A robot's battery lies on the floor of its sealed hull and must not shift when the robot stops or hits a stone. Datum: the battery's centre, x forward, y left.

- The battery is 170 mm long in x, 330 mm wide in y, 160 mm high and weighs 12 kg. Its edges are rounded to 4 mm.
- Four M5 studs stand in the flat floor at x ±50, y ±184.
- Two straps, 25 mm wide, pass over the battery at x ±50. They go onto the same studs and hold it down and in y.
- This part holds the battery in x, against shocks of about 3 g, and keeps it off the floor.
- The battery is lowered in from above.
- Dry, with some condensation.
- 100 a year.

Since the straps hold the battery down and sideways, the tray only has to stop it in x. Two lips, 20 mm high, do that along its 330 mm sides. A 3 g shock is 12 × 9.81 × 3 = 353 N, spread along a whole lip, so 1.5 mm sheet is enough. DC01 folds cleanly at that thickness, and zinc keeps off the condensation.

The lips stand 1.5 mm off the battery on each side. It drops in without force, and the bend's inside radius stays clear of it.

The floor plate runs to y ±196, past the battery's ends, so that studs and strap feet clamp it at four 5.5 mm holes. The ends have no lips, as the straps come down there.

A window of 110 × 270 mm leaves a 30 mm border under the battery and takes out 0.35 kg. The lips' upper corners are rounded to 4 mm for hands.

The model, in build123d:

```python
"""Battery tray."""

from math import atan2, degrees, tan
from build123d import *

RIGHT, LEFT = SIDES = (-1, 1)
Z = Vector(0, 0, 1)
LID_T = 1.5
SEAM_GAP = 0.2
CLEARANCE = {3: 3.4, 4: 4.5, 5: 5.5, 6: 6.6, 8: 9, 10: 10.5, 12: 13}
BATTERY = (170, 330, 160)
STRAP_X = 50
STRAP_STUD_Y = 184


def rectangle(length, width):
    return [(-length / 2, -width / 2), (length / 2, -width / 2), (length / 2, width / 2), (-length / 2, width / 2)]


def sides_of(corners):
    return list(zip(corners, [*corners[1:], corners[0]]))


def outline(corners, plane=Plane.XY):
    """A polygon; a third number rounds that corner."""
    with BuildSketch() as sketch:
        with BuildLine():
            Polyline(*[corner[:2] for corner in corners], close=True)
        make_face()
        for corner in corners:
            if len(corner) > 2 and corner[2]:
                fillet(sketch.vertices().sort_by_distance((*corner[:2], 0))[0], corner[2])
    face = sketch.face()
    return plane * (face if face.normal_at().Z > 0 else -face)


def set_back(corners, normal, distances):
    """The corners of a polygon whose sides are each moved inward by their distance."""
    inward = [normal.cross(b - a).normalized() for a, b in sides_of(corners)]
    moved = []
    for k, corner in enumerate(corners):
        lean = inward[k - 1].dot(inward[k])
        shift = inward[k - 1] * (distances[k - 1] - lean * distances[k]) + inward[k] * (distances[k] - lean * distances[k - 1])
        moved.append(corner + shift / (1 - lean**2))
    return moved


def normal_of(corners):
    return sum((a.cross(b) for a, b in sides_of(corners)), Vector()).normalized()


def fold(thickness, metal, *facets, butts=(), relief=0):
    """Adds a folded sheet. Facets are lists of sharp corners (x, y, z and perhaps a radius) on one of its faces, and metal points from the first
    into the sheet. Each facet is bent from the first one that it shares a side with; its other shared sides, and those against butts, are seams."""
    loops, radii, parents = [], [], []
    for facet in (*facets, *butts):
        loop, radius = [Vector(corner[:3]) for corner in facet], [sum(corner[3:]) for corner in facet]
        parent = next((k for k, other in enumerate(loops) if sum(point in other for point in loop) > 1), None)
        turned = normal_of(loop).dot(metal) > 0 if parent is None else any(side in sides_of(loops[parent]) for side in sides_of(loop))
        loops.append(loop[::-1] if turned else loop)
        radii.append(radius[::-1] if turned else radius)
        parents.append(parent if len(parents) < len(facets) else None)
    normals, flats, solids = [normal_of(loop) for loop in loops], [], []

    def angle(one, other, along):
        return atan2(normals[one].cross(normals[other]).dot(along.normalized()), normals[one].dot(normals[other]))

    def setback(one, a, b):
        other = next((k for k, loop in enumerate(loops) if (b, a) in sides_of(loop)), None)
        if other is None:
            return 0
        reach = thickness * tan(angle(one, other, b - a) / 2)
        return max(2 * reach, -reach) if other == parents[one] or one == parents[other] else max(reach, 0) + SEAM_GAP / 2

    for k, loop in enumerate(loops[: len(facets)]):
        flats.append(set_back(loop, normals[k], [setback(k, a, b) for a, b in sides_of(loop)]))
        plane = Plane(loop[0], z_dir=normals[k])
        corners = [(*tuple(plane.to_local_coords(point))[:2], radius) for point, radius in zip(flats[k], radii[k])]
        solids.append(Solid.extrude(outline(corners, plane), normals[k] * -thickness))
        if k:
            parent = parents[k]
            a, b = next(side for side in sides_of(loops[parent]) if side[::-1] in sides_of(loop))
            along, turn = (b - a).normalized(), angle(parent, k, b - a)
            start, end = flats[parent][loops[parent].index(a)], flats[parent][loops[parent].index(b)]
            start += along * (max((flats[k][loop.index(a)] - start).dot(along), 0) + relief)
            end += along * (min((flats[k][loop.index(b)] - end).dot(along), 0) - relief)
            depth = normals[parent] * -thickness
            section = Face(Wire.make_polygon([start, end, end + depth, start + depth]))
            hinge = Axis(start + depth * 2, along) if turn > 0 else Axis(start - depth, -along)
            solids.append(Solid.revolve(section, abs(degrees(turn)), hinge))
    add(solids[0].fuse(*solids[1:], tol=1e-4))


def holes(diameter, places, depth=None):
    with Locations(*places):
        Hole(diameter / 2, depth)


half, end = BATTERY[0] / 2 + 2 * LID_T, STRAP_STUD_Y + 12
with BuildPart() as tray:
    lips = [[(way * half, -end, 0), (way * half, end, 0), (way * half, end, 20, 4), (way * half, -end, 20, 4)] for way in SIDES]
    fold(LID_T, Z, [(*corner, 0) for corner in rectangle(2 * half, 2 * end)], *lips)
    with BuildSketch():
        RectangleRounded(BATTERY[0] - 60, BATTERY[1] - 60, 15)
    extrude(amount=LID_T, mode=Mode.SUBTRACT)
    holes(CLEARANCE[5], rectangle(2 * STRAP_X, 2 * STRAP_STUD_Y))

result = tray.part
```
